A belt turns a gripper's shaft. This part holds the drive motor above the shaft's bearing housing.

Datum: the shaft's axis on the housing's face; x up, y sideways.
- Housing face: 101.6 mm high, 76 mm wide, M6 threads at (±40, ±28). Side plates 76.2 mm apart flank it up to x = 50.8.
- A 38.1 mm spacer on the shaft passes through.
- Motor: 4.6 kg, 30 N·m, 92 mm square flange, M6 threads on a 72 mm square, 28 mm collar on its shaft.
- Belt: 450 mm long on two 36-tooth pulleys of 5 mm pitch, running 39.5 mm in front of the housing's face. It needs 4 mm of adjustment each way.
- M5 screws for a guard at x = 70 and 178; an M8 handle stud at (152, 62).
- Yearly need: 60.

The belt sets the distance: (450 − 180) / 2 is 135 mm between shafts. I cut one flat plate from 9.53 mm 6061-T6, which keeps weight off the arm, and anodise it black.

At the housing the plate is 75 mm wide, to fit between the side plates. Above x = 56 it clears them and widens to 150 mm, which carries the motor's flange and leaves 13 mm from the middle of the handle's stud to the edge.

At 30 N·m the belt pulls with 1,050 N, 34.7 mm in front of the plate's middle. That bends the narrow part with 36 N·m, or 39 MPa across its upper screw holes, before the belt's pretension.

Four slots along x let the motor move 5 mm each way. Both shaft holes are 46 mm: the spacer has 4 mm all round, and the motor's collar keeps 4 mm at the end of its travel. The guard and handle screw into threads in the plate, so no nuts are needed behind it.

CAD program (CadQuery, mm):

```python
"""Motor plate. z = 0 is its face toward the belt; the housing's face is at z = 9.53."""

import cadquery as cq

PLATE_T = 9.53
CLEAR = {4: 4.5, 5: 5.5, 6: 6.6, 8: 9, 10: 11, 12: 13.5, 16: 18}
SIDE_H = 101.6
HOUSING_W = 76
PLATE_SCREW = (40, 28)
BELT_CENTRES = 135
MOTOR_PLATE_W = 150
MOTOR_PLATE_TOP = 198
MOTOR_PLATE_STEP = 56
MOTOR_SCREW = 36
BELT_ADJUST = 10
SHAFT_HOLE = 46
GUARD_POSTS = (70, 178)
GRIP_AT = (152, 62)


def corners(x, y):
    return [(i * x, j * y) for i in (-1, 1) for j in (-1, 1)]


MOTOR_SCREWS = [(BELT_CENTRES + x, y) for x, y in corners(MOTOR_SCREW, MOTOR_SCREW)]

housing_end = (
    cq.Workplane("XY")
    .box(MOTOR_PLATE_TOP, HOUSING_W - 1, PLATE_T, centered=(False, True, False))
    .edges("|Z")
    .fillet(4)
    .translate((-SIDE_H / 2, 0, 0))
)
motor_end = (
    cq.Workplane("XY")
    .box(MOTOR_PLATE_TOP - MOTOR_PLATE_STEP, MOTOR_PLATE_W, PLATE_T, centered=(False, True, False))
    .edges("|Z")
    .fillet(12)
    .translate((MOTOR_PLATE_STEP, 0, 0))
)

plate = (
    housing_end.union(motor_end)
    .faces(">Z")
    .workplane(origin=(0, 0, 0))
    .pushPoints([(0, 0), (BELT_CENTRES, 0)])
    .hole(SHAFT_HOLE)
    .faces(">Z")
    .workplane(origin=(0, 0, 0))
    .pushPoints(MOTOR_SCREWS)  # slots tension the belt
    .slot2D(BELT_ADJUST + 7, 7)
    .cutThruAll()
    .faces(">Z")
    .workplane(origin=(0, 0, 0))
    .pushPoints(corners(*PLATE_SCREW))
    .hole(CLEAR[6])
    .faces(">Z")
    .workplane(origin=(0, 0, 0))
    .pushPoints([(x, 0) for x in GUARD_POSTS])
    .hole(5)
    .faces(">Z")
    .workplane(origin=(0, 0, 0))
    .pushPoints([GRIP_AT])
    .hole(8)
)

result = plate
```
